- Belly of a 96 g folding quadcopter: closes the body, stops the arms and carries the camera.
- Datum: x across from centre, y toward the tail, z up from the floor, mm.
- Upper shell: seam z 33 ahead of y 21, z 23.1 behind y 31.5. Its hinge posts, 3.3 thick, end at (±22, -37, 31.8) and (±19, 40, 13.7); 1.7 screws enter them from below. Two more screws at (±20.4, -49). Along the cheeks the seam climbs from z 33 at y -55 to z 40.2 at y -42.
- Nose insert: stands on the seam ahead of y -55. Its tongue, 18 wide, reaches down to z 32.5 between y -61.7 and -60.7.
- Arm roots, 3.6 radius, rest at z 33 front, z 14.5 rear. Front arms open 23° forward and fold back 110.8°; rear open 20° rearward and fold forward 104°.
- Camera yoke: top z 31, screws (±12.5, -50.5), 28.6 wide. Flat cable 12.5 wide goes inboard.
- Video board underside z 15, screws (7.5, -19) and (-7.5, 1). Rear spring screws (±6.5, 48.4), z 17.3.
- Battery underside z 23.25, with a central keel 1.1 x 1.4.
- 25 N·mm at each hinge; landings.
- 300,000 a year.

This shell has to catch four post ends and stop four arms at set angles, so bosses and stops are moulded in one with the wall. ABS, injection moulded, 1.0 mm thick. Four places on each side would be 2.5 to 3 mm through if they were solid, and would sink and slow the moulding. So the gusset under the cheek is hollow from above, with walls of 1.0 to 1.4 mm. No block fills the corner between front boss and cheek, as the boss runs into the cheek's side and rear walls by itself. That still leaves 1.9 to 2.2 mm on two strips about 3 mm wide, where a faint sink may show. The stop for the folded rear arm is a single wall of 1.0 to 1.6 mm. No core reaches the chest below its recess from above, so the recess runs on down through the chest's underside, which leaves 1.2 to 1.8 mm.

Bosses 6.2 mm across carry the roots. Each has a 3.45 mm socket for its post, and 1.1 to 1.2 mm of floor between socket and screw head, so the screw clamps the post end to end. The cheeks rise above the seam, and their rear edges stop the open front arms; the edges of the rear pockets do the same behind.

The camera bay is 29.8 mm wide. A slot of 13.3 mm takes the flat cable up into a hood. Two rails at z 23.2 carry the battery, with ramps that lift a dipping nose, and the sill is notched for the keel. Two feet reach z 0 at (±10.5, 37). Five slots in the floor let air in. Openings in the flanks need a slide on each side of the mould.

The model, in CadQuery:

```python
"""Lower shell."""

import math
import cadquery as cq

WALL = 1.0
SKIN = 1.1  # thickness of the battery rails
DRAFT = 1.0
RIB_DRAFT = 0.6
BLEND = 1.3  # radius between the facets of the body
FAR = 120  # beyond any piece
NOSE_Y, TAIL_Y = -62.9, 59
FLANK = 15.1  # half the trunk's width at the seam
SEAM_Z, REAR_SEAM_Z = 33, 23.1
SEAM_STEP = (21, 31.5)  # the seam falls between these y
GRILLE_X = 15.2
EYE_CORNER = (21.6, -60.9)
HEAD_X = 25.9
HEAD_Y = -42
CHEEK_Y = -33.2
HIP = [(13, 31.7), (22.8, 37.2), (22.8, 44), (14, 58)]  # rear shoulder
BELLY = [(-24, 10.4), (37, 6.4)]
CHINE_Z = 15.6
BAY_X, BAY_Y, BAY_Z = 14.9, -35.5, 31  # camera bay
HOOD = (8.7, -38.5, 21.5)  # over the way of the camera's cable: half width, front, underside
BELLY_PANEL, PANEL_H = [(7.6, -18), (7.6, -6), (9.3, 9.5), (9.3, 22)], 0.4
DRAINS, DRAIN_D = [(16.8, -57.2, 32.5), (17, -52.6, 32.5), (13.8, 32.4, 11)], 1.2  # x, y, top
SIDE_PANEL = [(-10, SEAM_Z + 1), (-9.5, 18.7), (25.5, 16.2), (31, 28), (31.2, SEAM_Z + 1)]
FOOT_AT, FOOT, FOOT_WINDOW = (10.5, 37), (4.0, 2.0), 1.8
CHEST_WINDOW, NIB_Z = (-35.8, 17.3, 4.8, 10.6), 21.2  # y, z, length, height; it runs out below, so that no lump is left under it
CHINE_HOLE = (-13, 13.3, 3.2, 1.6)
CHINE_SLOT = (7, 12, 9, 1.6)
VENT_W = 1.3
INLETS = (-6, -3, 0, 3, 6)
FRONT_HINGE = (22, -37)
FRONT_SWEEP = -23
REAR_HINGE = (19, 40)
REAR_SWEEP = 20
REAR_FOLD = -104
FRONT_POCKET, REAR_POCKET = (SEAM_Z, 40.2), (14.5, REAR_SEAM_Z)
ROOT_R = 3.6
POST_D = 3.4
THRUST_D = 6.2
WING_Y = -55
GRILLE_Y = -61.7
CAMERA_AT = (0, -50.5, 20.7)
YOKE_SCREW = 12.5
FLAT_CABLE = (12.5, 0.3)
REAR_NOSE = 195
NOTCH_R, NOTCH_FLOOR, NOTCH_FLANK, NOSE_R, PRELOAD = 2.9, 0.2, 55, 0.7, 0.5  # notch in the arm's root, and the nose of the spring that drops into it; here they only place the rear spring's screws
FINGER_L = 12
BAR_OFFSET = 2.8
SPRING_INSET = 12.5
REAR_SPRING_Z = 17.3
SMALL, LARGE = 1.4, 1.7
SMALL_PILOT = 0.8 * SMALL
BOSS_D = 3.2
COUNTERBORE_D = 3.8
HEAD_SCREW, HEAD_SEAT, PIVOT_SEAT, HIP_SEAT = (20.4, -49), 31.5, 30.6, 12.6
FRONT_POST_Z, REAR_POST_Z = SEAM_Z - 1.2, REAR_POCKET[0] - 0.8  # each post is screwed down on its socket's floor
VIDEO_AT = (0, -11, 15)
VIDEO_SCREWS = [(7.5, -19), (-7.5, 1)]
LOCATING_RIBS = (-3, 15)
RAIL_X, RAIL_Y, RAIL_RAMP, RAIL_GAP = 6.5, 8, (39, 2.2), (46, 53)  # a rail starts at y, falls from y by so much, and leaves room for the rear spring
CASE_Z = (23.25, 33)
KEEL_NOTCH = (3, 2)


def slope(angle):
    return math.tan(math.radians(angle))


def whole(half):
    """An outline from its half on +x."""
    return [*half, *[(-x, y) for x, y in reversed(half)]]


def polar(centre, angle, along, across=0):
    """The point so far along a line from centre at that angle, and so far to the line's left."""
    c, s = math.cos(math.radians(angle)), math.sin(math.radians(angle))
    return centre[0] + along * c - across * s, centre[1] + along * s + across * c


def shifted(points, by, closed=True):
    """A polyline moved to its left; an anticlockwise outline shrinks."""
    n, moved = len(points), []
    for k, point in enumerate(points):
        sides = [(points[i % n], points[(i + 1) % n]) for i in (k - 1, k) if closed or 0 <= i < n - 1]
        normals = [cq.Vector(a[1] - b[1], b[0] - a[0]).normalized() for a, b in sides]
        step = (normals[0] + normals[-1]) * (by / (1 + normals[0].dot(normals[-1])))
        moved.append((point[0] + step.x, point[1] + step.y))
    return moved


def outline(points, radius=0, inset=0):
    """A polygon with rounded corners, inset all round."""
    if sum(a[0] * b[1] - b[0] * a[1] for a, b in zip(points, [*points[1:], points[0]])) < 0:
        points = points[::-1]
    corners = [cq.Vector(x, y) for x, y in shifted(points, inset)]
    face = cq.Face.makeFromWires(cq.Wire.makePolygon(corners, close=True))
    if radius:
        for k in range(len(corners)):
            a, b, c = (corners[(k + i) % len(corners)] for i in (-1, 0, 1))
            vertex = min(face.Vertices(), key=lambda v: (v.Center() - b).Length)
            face = face.fillet2D(radius - math.copysign(1, (b - a).cross(c - b).z) * inset, [vertex])
    return face.outerWire()


def tapered(points, z0, z1, radius=0, draft=DRAFT, inset=0, at=None):
    """A prism from z0 to z1 that narrows toward z1; it has the outline's size at z0, or at the height given."""
    at, way = z0 if at is None else at, math.copysign(1, z1 - z0)
    ends = [outline(points, radius, inset + (z - at) * way * slope(draft)).moved(cq.Location(cq.Vector(0, 0, z))) for z in (z0, z1)]
    return cq.Workplane(obj=cq.Solid.makeLoft(ends, True))


def corners(x0, x1, y0, y1):
    return [(x0, y0), (x1, y0), (x1, y1), (x0, y1)]


def rib(x0, x1, y0, y1, root, tip, radius=0, draft=RIB_DRAFT):
    """A drafted block that has these sizes at its tip."""
    return tapered(corners(x0, x1, y0, y1), root, tip, radius, draft, at=tip)


def peg(at, d, root, tip, draft=RIB_DRAFT):
    """A drafted boss, or the pin of a hole, of diameter d at its tip."""
    height, base, way = abs(tip - root), cq.Vector(*at, root), cq.Vector(0, 0, tip - root)
    if not draft:
        return cq.Workplane(obj=cq.Solid.makeCylinder(d / 2, height, base, way))
    return cq.Workplane(obj=cq.Solid.makeCone(d / 2 + height * slope(draft), d / 2, height, base, way))


def pilot(at, d, mouth, floor):
    """A cored hole with a lead-in."""
    way = math.copysign(1, floor - mouth)
    return peg(at, d - abs(floor - mouth) * slope(RIB_DRAFT), mouth, floor).union(peg(at, d - 0.4, mouth, mouth + 0.5 * way, 40))


def both(*shapes):
    """Each shape and its mirror image on the other side of the body."""
    return cq.Workplane().newObject([twin.val() for shape in shapes for twin in (shape, shape.mirror("YZ"))])


def slab(profile):
    """A profile (y, z) drawn right through the body."""
    return cq.Workplane("YZ").workplane(offset=-FAR).polyline(profile).close().extrude(2 * FAR)


def under(line):
    """All that lies below a polyline."""
    return slab([*line, (line[-1][0], -FAR), (line[0][0], -FAR)])


def facetted(facets, centre, wall=0):
    """A convex body with blended edges, inset by wall. Each facet on +x is three points; it is mirrored to -x."""
    core = cq.Workplane().box(2 * FAR, 2 * FAR, 2 * FAR)
    for points in facets:
        a, b, c = (cq.Vector(*point) for point in points)
        normal = (b - a).cross(c - a).normalized()
        normal = normal * math.copysign(1, normal.dot(a - cq.Vector(*centre)))
        for side in (1, -1) if abs(normal.x) > 1e-6 else (1,):
            plane = cq.Plane(origin=(side * a.x, a.y, a.z), normal=(side * normal.x, normal.y, normal.z))
            core = core.cut(cq.Workplane(plane).workplane(offset=-BLEND).rect(8 * FAR, 8 * FAR).extrude(8 * FAR))
    shells = core.solids().shell(BLEND - wall).shells().vals()
    outer = max(shells, key=lambda s: s.BoundingBox().DiagonalLength)
    return cq.Workplane(obj=cq.Solid.makeSolid(outer))


def across(a, b):
    """A facet that runs across the body through two points (y, z)."""
    return (0, *a), (10, *a), (0, *b)


def upright(a, b, z, lean=DRAFT):
    """A facet through two points (x, y) at height z, taken anticlockwise, that draws in below by lean."""
    return (*a, z), (*b, z), (*shifted([a, b], 10 * slope(lean), False)[0], z - 10)


SEAM = [(-FAR, SEAM_Z), (SEAM_STEP[0], SEAM_Z), (SEAM_STEP[1], REAR_SEAM_Z), (FAR, REAR_SEAM_Z)]
HEAD = [(GRILLE_X, NOSE_Y), EYE_CORNER, (HEAD_X, HEAD_Y)]
LID = across((0, SEAM_Z + 4), (1, SEAM_Z + 4))
TRUNK_FACETS = [
    LID, upright((FLANK, 0), (FLANK, 1), SEAM_Z), upright((1, TAIL_Y + 0.3), (0, TAIL_Y + 0.3), SEAM_Z),
    ((14.8, -20, CHINE_Z), (14.8, 30, CHINE_Z), (12.4, -20, 10.2)),
    across(*BELLY), across((45, 5.9), (TAIL_Y, 13)), across(BELLY[0], (-30, 16)), upright((0, -30), (1, -30), SEAM_Z)]
CHEST_FACETS = [
    LID, upright((18.2, -32), (14.4, -7), SEAM_Z), upright((16.6, -39.8), (18.2, -32), SEAM_Z), upright((0, -39.8), (1, -39.8), SEAM_Z),
    across((-39.5, 19), (-28.5, 10.9)), ((17.9, -32, CHINE_Z), (14.1, -7, CHINE_Z), (14.8, -29, 11)),
    across((-28.5, 10.9), (0, 10.9)), upright((1, -7), (0, -7), SEAM_Z)]
CHEEK_FACETS = [
    LID, upright((0, NOSE_Y), HEAD[0], SEAM_Z), upright(HEAD[0], HEAD[1], SEAM_Z), upright(HEAD[1], HEAD[2], SEAM_Z),
    upright(HEAD[2], (HEAD_X, CHEEK_Y), SEAM_Z), upright((1, CHEEK_Y), (0, CHEEK_Y), SEAM_Z),
    across((NOSE_Y, 31.7), (-39.5, 26.6)), ((25.8, -33, 29.6), (21.5, -33, 25), (25.8, -43, 31.3))]
GUSSET_FACETS = [
    across((0, 30), (1, 30)), ((24.4, -33.5, 28.2), (17.6, -33.5, 19.5), (18.6, -39.2, 26.5)),
    upright((1, CHEEK_Y - 0.3), (0, CHEEK_Y - 0.3), SEAM_Z), upright((0, -39.2), (1, -39.2), SEAM_Z), across((0, 21), (1, 21))]
HIP_FACETS = [
    LID, *[upright(a, b, REAR_SEAM_Z) for a, b in zip(HIP, HIP[1:])], upright((1, 57), (0, 57), SEAM_Z),
    ((22.6, 37, 13.6), (22.6, 44, 13.6), (18.6, 40, 8.3)), ((18.6, 37, 8.3), (18.6, 44, 8.3), (13, 40, 6.6)),
    across((30, 7.1), (44, 6.3)), across((44, 6.3), (57, 13))]


def camera_bay(grow=0):
    half, front, low = HOOD
    hood = tapered(corners(-half, half, front, BAY_Y + 6), BAY_Z + 4, low + grow, 1.8, inset=1.4 * grow, at=low)
    return tapered(corners(-BAY_X, BAY_X, -80, BAY_Y), 5, BAY_Z + grow, 3, inset=-grow, at=BAY_Z).cut(hood)


def belly(drop):
    """All that lies under the belly's slope, lowered by drop."""
    return under([(y, z - drop) for y, z in BELLY])


def lower_skin(wall=0):
    """The lower body, or with wall the room inside it."""
    skin = (
        facetted(CHEEK_FACETS, (0, -45, 33), wall)
        .union(facetted(CHEST_FACETS, (0, -25, 25), wall))
        .union(facetted(GUSSET_FACETS, (0, -36, 26), wall))
        .cut(camera_bay(wall))
        .union(facetted(TRUNK_FACETS, (0, 10, 25), wall))
        .union(facetted(HIP_FACETS, (0, 45, 20), wall))
    )
    if not wall:
        proud = FLANK + 0.4
        side_panel = slab(SIDE_PANEL).edges("|X").filter(lambda e: e.Center().z < 20).fillet(1.5)
        skin = skin.union(side_panel.intersect(tapered(corners(-proud, proud, -20, 40), SEAM_Z + 2, 10, at=SEAM_Z)))
        skin = skin.union(tapered(whole(BELLY_PANEL), 11, 6, 2, 10, at=9).intersect(belly(-WALL / 2)).cut(belly(PANEL_H)))
    return skin


def spring_plan(hinge, nose):
    """Centre of a detent spring's free nose, and the place of its left screw."""
    seated = NOTCH_R + (NOSE_R / math.cos(math.radians(NOTCH_FLANK)) - NOTCH_FLOOR) / slope(NOTCH_FLANK)
    centre = polar(hinge, nose, seated - PRELOAD)
    return centre, (hinge[0] - SPRING_INSET, centre[1] + math.copysign(FINGER_L - BAR_OFFSET, hinge[1]))


REAR_BAR = spring_plan(REAR_HINGE, REAR_NOSE)[1]
STOP_GAP = ROOT_R + 0.03
CABLE_WAY = FLAT_CABLE[0] / 2 + 0.4  # half the width of its slots


def cheek_wall(outside, inside, root, tip):
    """A strip along the side of the head, from so far outside its skin to so far inside."""
    side = [HEAD[1], HEAD[2]]
    return tapered([*shifted(side, -outside, False), *shifted(side, inside, False)[::-1]], root, tip, at=SEAM_Z)


def cheek_seam(play=0):
    """All that lies under the seam where it climbs from the nose insert to the top of the front arm."""
    return slab([(WING_Y, SEAM_Z - 2), (WING_Y, SEAM_Z + play), (HEAD_Y, FRONT_POCKET[1] + play), (HEAD_Y + 1, FRONT_POCKET[1] + play), (HEAD_Y + 1, SEAM_Z - 2)])


def cheek():
    """The lower shell's wall under that seam. Its rear edge is the open arm's stop."""
    behind = [polar(FRONT_HINGE, FRONT_SWEEP, along, across) for along, across in ((0, -STOP_GAP), (14, -STOP_GAP), (14, 3), (0, 3))]
    return cheek_wall(0, 1.3, SEAM_Z, 42).intersect(cheek_seam(-0.05)).cut(tapered(behind, 43, SEAM_Z - 1, draft=0.5, at=SEAM_Z))


def rear_pocket():
    opened, folded = REAR_SWEEP, REAR_SWEEP + REAR_FOLD
    plan = [polar(REAR_HINGE, opened, 0, STOP_GAP), polar(REAR_HINGE, folded, 0, -STOP_GAP), polar(REAR_HINGE, folded, 12, -STOP_GAP), (34, 28), polar(REAR_HINGE, opened, 14, STOP_GAP)]
    return tapered(plan, REAR_POCKET[1] + 1, REAR_POCKET[0], at=REAR_POCKET[0])


def feet():
    x, y = FOOT_AT
    foot = rib(x - FOOT[0] / 2, x + FOOT[0] / 2, y - FOOT[1] / 2, y + FOOT[1] / 2, 12, 0, 0.6, 3.5)
    return both(foot.cut(facetted(HIP_FACETS, (0, 45, 20), WALL / 2)).cut(facetted(TRUNK_FACETS, (0, 10, 25), WALL / 2)))


def foot_windows():
    x, y = FOOT_AT
    return both(rib(x - FOOT_WINDOW / 2, x + FOOT_WINDOW / 2, y - 1.7, y + 1.7, 13, 1.2))


def shell_counterbores():
    """The shell screws' counterbores, and the small holes in cheeks and hips."""
    return both(peg(HEAD_SCREW, COUNTERBORE_D, 24, HEAD_SEAT), peg(FRONT_HINGE, COUNTERBORE_D, 21, PIVOT_SEAT), peg(REAR_HINGE, COUNTERBORE_D, 5, HIP_SEAT),
                *[peg((x, y), DRAIN_D, z - 5, z) for x, y, z in DRAINS])


def sideways(shape):
    """A shape drawn in (y, z, x), put in its place."""
    return cq.Workplane(obj=shape.val().moved(cq.Location(cq.Plane.named("YZ"))))


def side_windows():
    """In the left flank: a recess in the chest, open below, a hole and a slot in the chine."""
    windows = []
    for (y, z, length, height), radius, x in ((CHEST_WINDOW, 0.5, 16.3), (CHINE_HOLE, 0.7, 11.5), (CHINE_SLOT, 0.7, 10.5)):
        windows.append(sideways(rib(y - length / 2, y + length / 2, z - height / 2, z + height / 2, 45, x, radius)))
    y, z = CHEST_WINDOW[0], NIB_Z
    windows[0] = windows[0].cut(sideways(rib(y - 0.6, y + 0.6, z - 0.7, z + 0.7, 16, 16.8, 0.3)))  # the nib in the recess
    return windows


def rail():
    """Carries the battery from the sill inward, and leads a nose that dips back up."""
    top, (ramp_y, fall), (start, end) = CASE_Z[0] - 0.05, RAIL_RAMP, RAIL_GAP
    profile = [(0, top), (ramp_y, top), (start, top - fall), (start + 0.1, REAR_SPRING_Z), (end - 0.1, REAR_SPRING_Z), (end, top), (FAR, top)]
    return rib(RAIL_X - SKIN / 2, RAIL_X + SKIN / 2, RAIL_Y, TAIL_Y, 5, top + 0.1, draft=0.5).intersect(under(profile))


def make_lower_shell():
    inside = both(peg(HEAD_SCREW, 5.8, 24, SEAM_Z), peg(FRONT_HINGE, THRUST_D, 22, SEAM_Z), peg(REAR_HINGE, THRUST_D, 5, REAR_POCKET[0])).combine()  # the front hinge's boss runs into the cheek's side and rear walls
    inside = inside.union(both(peg(REAR_BAR, BOSS_D, 5, REAR_SPRING_Z)))
    for at in VIDEO_SCREWS:
        inside = inside.union(peg(at, BOSS_D, 5, VIDEO_AT[2]))
    inside = (
        inside.union(both(rail(), cheek_wall(-0.4, 1.3, 24, SEAM_Z)))
        .union(both(*[rib(FLANK - 2.2, FLANK + 1, y, y + 1.3, 5, SEAM_Z, draft=0.5) for y in LOCATING_RIBS]))
        .union(both(rib(FLANK - 0.4, FLANK + 0.8, 32, 36, 5, SEAM_Z, draft=0.5)))  # a single wall, stops a folded rear arm
        .union(both(peg(DRAINS[2][:2], DRAIN_D + 1.6, 5, 12)))  # keeps a wall round the small hole in the hip
        .union(both(rib(BAY_X + 0.2, 19, -40, -32.3, 10, 24)))  # behind the chest's recess, and over it in the hollow gusset
        .intersect(lower_skin(WALL / 2))
    )

    shell = (
        lower_skin()
        .cut(lower_skin(WALL))
        .union(inside)
        .intersect(under(SEAM))
        .union(both(*[rib(FLANK - 2.2, FLANK - WALL - 0.12, y, y + 1.3, SEAM_Z, SEAM_Z + 1.2, draft=0) for y in LOCATING_RIBS]))
        .union(feet())
        .union(both(cheek()))
        .cut(both(rear_pocket()))
        .cut(foot_windows())
        .cut(shell_counterbores())
        .cut(both(*side_windows()))
        .cut(both(peg(FRONT_HINGE, POST_D + 0.05, SEAM_Z, FRONT_POST_Z), peg(REAR_HINGE, POST_D + 0.05, REAR_POCKET[0], REAR_POST_Z)))  # sockets of the posts
        .cut(both(peg(HEAD_SCREW, LARGE + 0.2, SEAM_Z, HEAD_SEAT, 0), peg(FRONT_HINGE, LARGE + 0.2, SEAM_Z, PIVOT_SEAT, 0), peg(REAR_HINGE, LARGE + 0.2, REAR_POCKET[0], HIP_SEAT, 0),
                  peg((YOKE_SCREW, CAMERA_AT[1]), SMALL + 0.2, SEAM_Z, BAY_Z, 0)))
        .cut(both(pilot(REAR_BAR, SMALL_PILOT, REAR_SPRING_Z, 12.5)))
    )
    for at in VIDEO_SCREWS:
        shell = shell.cut(pilot(at, SMALL_PILOT, VIDEO_AT[2], 11.2))
    for x in INLETS:
        shell = shell.cut(rib(x - VENT_W / 2, x + VENT_W / 2, -16, -2, 12, 7, 0.5))  # air inlets
    return (
        shell.cut(rib(-CABLE_WAY, CABLE_WAY, HOOD[1] + 1.6, BAY_Y, HOOD[2] + 2, HOOD[2] - 1))  # the camera's cable goes up into the hood
        .cut(rib(-KEEL_NOTCH[0], KEEL_NOTCH[0], TAIL_Y - 2, TAIL_Y + 1, SEAM_Z, REAR_SEAM_Z - KEEL_NOTCH[1], draft=3))  # for the battery's keel
        .cut(peg((0, CAMERA_AT[1]), 3.4, SEAM_Z, BAY_Z - 0.1))  # clears the gate of the yoke
        .cut(rib(-9.2, 9.2, GRILLE_Y - 0.1, GRILLE_Y + 1.3, SEAM_Z + 1, SEAM_Z - 0.6))  # seat of the nose insert
    )


result = make_lower_shell()
```
